A fitting mannequin's thigh grows by pushing four panels outward under an elastic skin. This one covers the quarter that faces backward and toward the other leg.

Datum: the left thigh's axis at its hem, 100 mm from the body's midplane; angles from the outward side, seen from above, through the back. The panel's carrier moves 20 mm along 135 degrees. Its upright face is 46.5 mm from the axis, offset 8 mm toward the midplane and the front, 8 mm wide, with two M4 threads 78 and 94 mm above the hem.

The panel follows the supplied body surface, 3.7 mm beneath it. That surface is 24 mm from the midplane near the hem, but only 12 mm at 106 mm height. The other thigh moves in the same way, and 7 mm must stay between the two for skin and cover. The skin presses with up to 30 N, a hand with 50 N. Screws go in from outside. 100 a year.

The other thigh decides the outline. Moving 20 mm at 45 degrees brings the panel 14 mm closer to the midplane. Near the hem that is harmless. At the top the panel starts about 16 mm from the midplane, so a full quarter would end under 2 mm from it and pinch the skin. So the lower edge runs from 94 to 176 degrees, and the upper edge, at 106 mm, stops at 149.

It is a free-form surface needed 100 times a year, so it is printed in PA12 powder, without a mould. The wall is 4.5 mm at the boss, where the hand's load gathers, and thins to a little over 3 mm at the far lower corners.

The boss is 12 mm wide and 28 high and reaches in to the carrier. Each screw clamps 3 mm of nylon through a 4.5 mm hole. An 8.4 mm bore leads its head in from outside, so the panel comes off without touching the mechanism.

CAD program (CadQuery, mm):

```python
"""Left thigh shell inner back. The origin lies on the body's midplane, level with the hem: the thigh's axis stands at x = 100, and y points to the back."""

import math
import cadquery as cq

FIGURE = [  # height, half width, depth in front, depth behind, fullness of the section
    (0, 177, 86, 88, 2.5), (60, 178, 90, 94, 2.5), (120, 179, 92, 106, 2.5), (160, 180, 92, 124, 2.5), (210, 174, 97, 130, 2.5),
    (272, 164, 100, 112, 2.4), (320, 151, 98, 95, 2.4), (360, 135, 95, 87, 2.3), (390, 122, 92, 84, 2.3), (412, 118, 91, 83, 2.3),
    (445, 125, 92, 86, 2.3), (475, 131, 94, 90, 2.4), (510, 145, 99, 95, 2.5), (560, 155, 104, 101, 2.6), (610, 164, 97, 104, 2.8),
    (660, 167, 82, 100, 3.0), (705, 167, 68, 90, 2.8), (728, 167, 60, 81, 2.5), (740, 159, 57, 76, 2.3), (751, 134, 55, 72, 2.2),
    (762, 103, 55, 68, 2.1), (772, 83, 55, 65, 2.1), (784, 69, 56, 62, 2.0), (802, 58, 58, 58, 2.0), (835, 59, 59, 59, 2.0), (864, 63, 63, 63, 2.0)]
CROTCH, CROTCH_R, THIGH_GAP, THIGH_ROUND = 120, 12, 27, 78  # THIGH_GAP: half the gap between the hems
THIGH_X = 100
COVER_T, SKIN_T, SHELL_T, SKIN_PLAY = 1, 2.5, 2.5, 0.2  # the skin is of Shore 00-30: with the cover it presses up to 30 N on a shell
SHELL_DEPTH = COVER_T + SKIN_T + SKIN_PLAY
LEVELS = {"pelvis": (154, 8)}  # top and thickness of each plate
SLIM_BOSS_W = 12
BOSS_RIM = 6
BOSS_GRIP = 3
BOSS_BORE = 8.4
THIGH_ROOT_T, SHELL_TAPER = 4.5, 90  # the wall at the boss of a thigh shell, and the distance over which it thins
PILLAR_L = 70
CROSS_T = 22
CAGE_TOP = PILLAR_L + CROSS_T
HUB_W = 24
SLIDER_T = 8
SLIDER_REACH = 46.5
SLIDER_HOLES = (36, 52, 68)
THIGH_BASE = LEVELS["pelvis"][0] - LEVELS["pelvis"][1] - CAGE_TOP
THIGH_TURN = 45
THIGH_SHELL_FROM = 17
THIGH_SHELL_IN = 106
QUADRANT = 41
INNER_QUADRANT = 14  # at the top of an inner thigh shell, toward the other thigh: at full stroke the shells stay 12 apart, for 7 of skin and cover


def figure(h):
    """Half width, front depth, back depth and fullness at a height, on curves that never overshoot the rows."""
    k = min(max(sum(r[0] <= h for r in FIGURE) - 1, 0), len(FIGURE) - 2)
    rate = lambda j, i: (FIGURE[j + 1][i] - FIGURE[j][i]) / (FIGURE[j + 1][0] - FIGURE[j][0])

    def slope(j, i):
        p, q = rate(max(j - 1, 0), i), rate(min(j, len(FIGURE) - 2), i)
        return 2 * p * q / (p + q) if p * q > 0 else 0

    a, b = FIGURE[k], FIGURE[k + 1]
    t, step = (h - a[0]) / (b[0] - a[0]), b[0] - a[0]
    return [(1 + 2 * t) * (1 - t) ** 2 * a[i] + t * (1 - t) ** 2 * step * slope(k, i) + t * t * (3 - 2 * t) * b[i] + t * t * (t - 1) * step * slope(k + 1, i) for i in (1, 2, 3, 4)]


def arch(x, h):
    """Distance from the arch between the thighs, seen from the front."""
    top = CROTCH - CROTCH_R
    return math.hypot(x, max(h - top, 0)) - CROTCH_R - (THIGH_GAP - CROTCH_R) * (max(top - h, 0) / top) ** 1.5


def outside(p):
    """Above zero outside the back half of the body, below zero inside it."""
    x, y, h = p
    half_width, _, depth, n = figure(h)
    return abs(y) ** n - depth ** n * (1 - max(1 - arch(x, h) / THIGH_ROUND, 0) ** n) * (1 - abs(x / half_width) ** n)


def sunk(p, depth):
    """The point that lies so deep under a point of the body's surface."""
    e = 0.05
    rise = [outside([v + e * (i == k) for i, v in enumerate(p)]) - outside([v - e * (i == k) for i, v in enumerate(p)]) for k in range(3)]
    return cq.Vector(*p) - cq.Vector(*rise).normalized() * depth


def spread(points, count):
    """So many places along a line of points, evenly apart, as fractions of its list."""
    run = [0]
    for a, b in zip(points, points[1:]):
        run.append(run[-1] + math.dist(a, b))
    places = []
    for k in range(count + 1):
        s = run[-1] * k / count
        i = min(sum(r <= s for r in run), len(run) - 1) - 1
        places.append((i + (s - run[i]) / (run[i + 1] - run[i])) / (len(run) - 1))
    return places


def wall(outer, inner):
    """The solid between two faces."""
    sides = [cq.Face.makeRuledSurface(a, b) for a, b in zip(outer.Edges(), inner.Edges())]
    return cq.Solid.makeSolid(cq.Shell.makeShell([outer, inner, *sides])).fix()


CLEAR = {2.5: 2.9, 3: 3.4, 4: 4.5, 5: 5.5, 6: 6.6, 8: 9, 12: 13}
SLIDER_SCREW = (SLIDER_HOLES[1] - SLIDER_HOLES[0]) / 2


def patch(rows):
    """A smooth face through rows of points."""
    wires = [cq.Wire.assembleEdges([cq.Edge.makeSpline(row, parameters=list(range(len(row))))]) for row in rows]
    return cq.Solid.makeLoft(wires).Faces()[0]


def on_body(centre, angle, h):
    """Where a level ray from the body's inside meets its surface."""
    near, far, (u, v) = 0, 200, (math.cos(math.radians(angle)), math.sin(math.radians(angle)))
    for _ in range(24):
        r = (near + far) / 2
        near, far = (near, r) if outside((centre + r * u, r * v, h)) > 0 or h < CROTCH and (centre + r * u) * centre < 0 else (r, far)
    return centre + near * u, near * v, h


def shell_points(centre, low, high, count=18):
    """Rows of points on the body between a shell's lower and upper edge, drawn in at its corners."""
    def point(u, f):
        h, first, last = (a + (b - a) * f for a, b in zip(low, high))
        return on_body(centre, first + (last - first) * u, h)

    def lookup(table, t):
        k = min(int(t * count), count - 1)
        return table[k] + (table[k + 1] - table[k]) * (t * count - k)

    ups, overs = spread([point(0.5, k / 60) for k in range(61)], count), spread([point(k / 60, 0.5) for k in range(61)], count)
    steps = [2 * k / count - 1 for k in range(count + 1)]
    draw_in = lambda u, v: 1 - 0.06 * (u * v) ** 4
    return [[point(lookup(overs, (u * draw_in(u, v) + 1) / 2), lookup(ups, (v * draw_in(u, v) + 1) / 2)) for u in steps] for v in steps]


def shell(extent, seat, screw, width, thick=SHELL_T, root=THIGH_ROOT_T):
    """A panel under the skin. It thickens inward toward a boss, which reaches in to its seat and takes two M4 screws from outside."""
    points = shell_points(*extent)
    way = seat.zDir
    over_boss = min((p for row in points for p in row), key=lambda p: (cq.Vector(*p) - seat.origin).cross(way).Length)
    swell = lambda p: (root - thick) * math.exp(-(math.dist(p, over_boss) / SHELL_TAPER) ** 2)
    outer, middle, inner = (patch([[sunk(p, SHELL_DEPTH + thick * f + swell(p) * (f == 1)) for p in row] for row in points]) for f in (0, 0.5, 1))
    post = (
        cq.Workplane(seat)
        .sketch()
        .rect(width, 2 * (screw + BOSS_RIM))
        .vertices()
        .fillet(4)
        .finalize()
        .extrude(90)
    )
    boss = min(post.val().split(middle).Solids(), key=lambda s: s.Center().dot(way))
    screws = [(0, -screw), (0, screw)]
    holes = cq.Workplane(seat).pushPoints(screws).circle(CLEAR[4] / 2).extrude(BOSS_GRIP)
    bores = cq.Workplane(seat).workplane(offset=BOSS_GRIP).pushPoints(screws).circle(BOSS_BORE / 2).extrude(90)
    return (
        cq.Workplane(obj=wall(outer, inner))
        .union(cq.Workplane(obj=boss))
        .cut(holes)
        .cut(bores)
    )


angle = THIGH_TURN + 90
way = cq.Vector(math.cos(math.radians(angle)), math.sin(math.radians(angle)), 0)
across = cq.Vector(-way.y, way.x, 0)

# Where the shell lies on its slider: a thigh takes the lower two holes.
seat = cq.Plane(
    origin=cq.Vector(THIGH_X, 0, THIGH_BASE + CAGE_TOP - sum(SLIDER_HOLES[1:]) / 2) + way * SLIDER_REACH + across * ((HUB_W - SLIDER_T) / 2),
    xDir=across,
    normal=way,
)

low = (THIGH_SHELL_FROM, angle - QUADRANT, angle + QUADRANT)
high = (THIGH_SHELL_IN, angle - QUADRANT, angle + INNER_QUADRANT)

result = shell((THIGH_X, low, high), seat, SLIDER_SCREW, SLIM_BOSS_W)
```
